A waterjet valve has to be carried in front of a robot's tool flange, starting from the face of a stainless adapter disc 125 mm across. The valve's centre lies about 353 mm from that face, with its jet leaning 20° away from the disc; the valve rests on a 78 mm shoulder, and below it is a 30 mm neck whose nut thread starts 13 mm down. A pipe clamp is held by two M6 screws 235 and 261 mm from the disc, 14 mm to one side of the middle; the jet pushes back with 40 N, the valve should give less than 0.5 mm, everything is wet, and 1,000 are needed a year.

Stiffness decides the thickness. The plate is 64 mm wide and 12.7 mm thick. Counting only the 48 mm left beside its holes, it gives 40 × 353³ / (3 × 193,000 × 8,190) = 0.37 mm at the valve. A 6.35 mm plate would give eight times that, 3.0 mm. The 12.7 mm also just fits above the valve's thread.

- Stainless 304 stands the water and welds to the adapter.
- One 20° bend, 300 mm along the flat plate, sets the jet's lean without a wedge or a second part. Its inside radius of 26 mm is about twice the thickness.
- The eye is 32 mm, 1 mm clear all round the neck, and the plate is wide enough there to seat a nut.
- The clamp's M6 threads go straight into the plate, so no nuts are needed behind it.
- A row of six 16 mm holes runs along the middle.
- The cut edges are dressed 0.5 mm all round, before the plate is bent. Dressed only as far as the bend, they would stay sharp across it, where a crack can start, and round the end and the eye, where hands fit the valve.

The part in FreeCAD (millimetres):

```python
"""Head arm."""

import math

import FreeCAD as App
import Part
from FreeCAD import Vector


def rise(pitch, turns, spread):
    """How far a coil has gone along its axis after all its turns."""
    return pitch * turns + spread * (min(turns, 1) + 1)


FLANGE_OUT = 135
EDGE_BREAK = 0.5
COIL_PLATE_THICK = 7.94
CLAMP_AXIS = 18
COIL_CLAMP = [(0, -13), (0, 13)]
CLAMP_AT = 14
HEAD_POST = 50
TILT_NOSE = 112
HEAD_PLATE, HEAD_HALF, HEAD_BEND, HEAD_BEND_AT, HEAD_EYE, ADAPTER_THICK = 12.7, 32, 20, 300, 356, 15
HEAD_BEND_RADIUS = 26
HEAD_LENGTH = HEAD_EYE + 36
COIL_6_START = -TILT_NOSE - COIL_PLATE_THICK - HEAD_POST - CLAMP_AXIS
COIL_6_END = COIL_6_START - rise(24, 8.25, 6)
HEAD_ARM_HOLES = [(32 + 30 * k, 0, 16) for k in range(6)] + [(HEAD_EYE, 0, 32)]
HEAD_ARM_TAP = [(x - COIL_6_END - FLANGE_OUT - ADAPTER_THICK, -CLAMP_AT, 6) for _, x in COIL_CLAMP]


def drills(holes):
    """Cylinders through the flat plate, one for each (x, y, diameter)."""
    return [Part.makeCylinder(d / 2, HEAD_PLATE + 2, Vector(x, y, -1)) for x, y, d in holes]


def bend_section(x):
    """The section through a bend, with its edges dressed like those of the flat plate."""
    half, high, cut = HEAD_HALF, HEAD_PLATE, EDGE_BREAK
    corners = [(cut - half, 0), (half - cut, 0), (half, cut), (half, high - cut),
               (half - cut, high), (cut - half, high), (-half, high - cut), (-half, cut)]
    points = [Vector(x, y, z) for y, z in corners]
    return Part.Face(Part.makePolygon(points + points[:1]))


# the flat plate
plate = Part.makeBox(HEAD_LENGTH, 2 * HEAD_HALF, HEAD_PLATE, Vector(0, -HEAD_HALF, 0))
plate = plate.makeFillet(28, [e for e in plate.Edges
                              if e.BoundBox.ZLength > HEAD_PLATE / 2 and e.CenterOfMass.x > HEAD_LENGTH - 1])
plate = plate.cut(drills(HEAD_ARM_HOLES))
# all round, before the plate is bent
plate = plate.makeChamfer(EDGE_BREAK, [e for e in plate.Edges if e.BoundBox.ZLength < 0.1])

# the bend
allowance = math.radians(HEAD_BEND) * (HEAD_BEND_RADIUS + 0.43 * HEAD_PLATE)
start = HEAD_BEND_AT - allowance / 2
pivot = Vector(start, 0, HEAD_PLATE + HEAD_BEND_RADIUS)
axis = Vector(0, -1, 0)
bend = bend_section(start).revolve(pivot, axis, HEAD_BEND)

# the plate on either side of the bend
flat = plate.common(Part.makeBox(start + 10, 100, 50, Vector(-10, -50, -10)))
leg = plate.common(Part.makeBox(200, 100, 50, Vector(start + allowance, -50, -10)))
leg.translate(Vector(-allowance, 0, 0))
leg.rotate(pivot, axis, HEAD_BEND)

arm = flat.multiFuse([bend, leg]).removeSplitter()
result = arm.cut(drills(HEAD_ARM_TAP))
Part.show(result)
```
